- Axle on which one side of a lid's clamp lever turns through 72°, a few times a day, without grease.
- It stands on the outer face of a 2 mm zinc-plated steel wall. That face is the datum; distances run outward.
- Lever's cam plate: nickel-plated steel, 3 mm thick, 6 mm hole, inner face 4 mm out.
- A wave washer, 6.4 x 12 mm, lies against the cam's outer face. Held at 0.55 mm it presses with 40 N, and its friction helps to keep the raised lever up.
- Load: a 50 N pull on the handle, 108 mm from the axis, is stopped by rollers 17 mm from it. Each side takes 50 x 108 / 17 / 2 = 159 N across the axle.
- A plastic cover leaves 15.8 mm of room outward.
- Wiped with 70% ethanol.
- 6,000 a year, two in each instrument.

The axle has to set two distances along its length: wall to cam, and cam to clip. Turning cuts both accurately. Stainless 304 resists ethanol without a coating that could wear off in the dry bearing, and its end can be riveted.

A shoulder 10 mm in diameter and 4 mm long puts the cam in its place and braces the stud against the wall. Behind it a 5 mm spigot fills the wall's hole and is upset into a 7 mm head.

The journal is 5.85 mm, which gives the 6 mm hole 0.15 mm of play to turn without grease.

The clip's groove begins 7.5 mm out and is 0.75 mm wide. The washer pushes a 0.7 mm clip against the groove's outer side, and exactly 0.55 mm remains for the washer.

The pull acts at the middle of the cam, 5.5 mm from the wall. Were the spigot to take all of it, the stress would be 159 x 5.5 / 12.3 mm³ = 71 MPa, about a third of yield.

The model, in CadQuery:

```python
"""Pivot stud."""

import cadquery as cq

CAM_X = 87.5
CAM_T = 3
CARRIER_T = 2
CARRIER_X = 83.5
BAR_X = 94
JOURNAL_D = 5.85
GROOVE = 0.75
STUD_D, RIVET_D, RIVET_HEAD, RIVET_H = 10, 5, 7, 0.8


def turned(*points):
    """Revolves (radius, z) points about Z."""
    return cq.Workplane("XZ").polyline(points).close().revolve(360, (0, 0, 0), (0, 1, 0))


def journal(d, start, clip, x):
    """(radius, x) from a shoulder, over a clip's groove, to the end."""
    r = d / 2
    return [(r, start), (r, x), (clip / 2, x), (clip / 2, x + GROOVE), (r, x + GROOVE), (r, BAR_X - 0.4), (r - 0.4, BAR_X)]


PIVOT_CLIP = (5, CAM_X + CAM_T + 0.5)
PIVOT_END = [(STUD_D / 2, CAM_X), *journal(JOURNAL_D, CAM_X, *PIVOT_CLIP)]


def spindle(profile):
    return turned((0, profile[0][1]), *profile, (0, profile[-1][1]))


seat = CARRIER_X
t = CARRIER_T
end = PIVOT_END

rivet = [(RIVET_HEAD / 2, -t - RIVET_H), (RIVET_HEAD / 2, -t), (RIVET_D / 2, -t), (RIVET_D / 2, 0), (STUD_D / 2, 0)]

result = spindle(rivet + [(r, x - seat) for r, x in end])
```
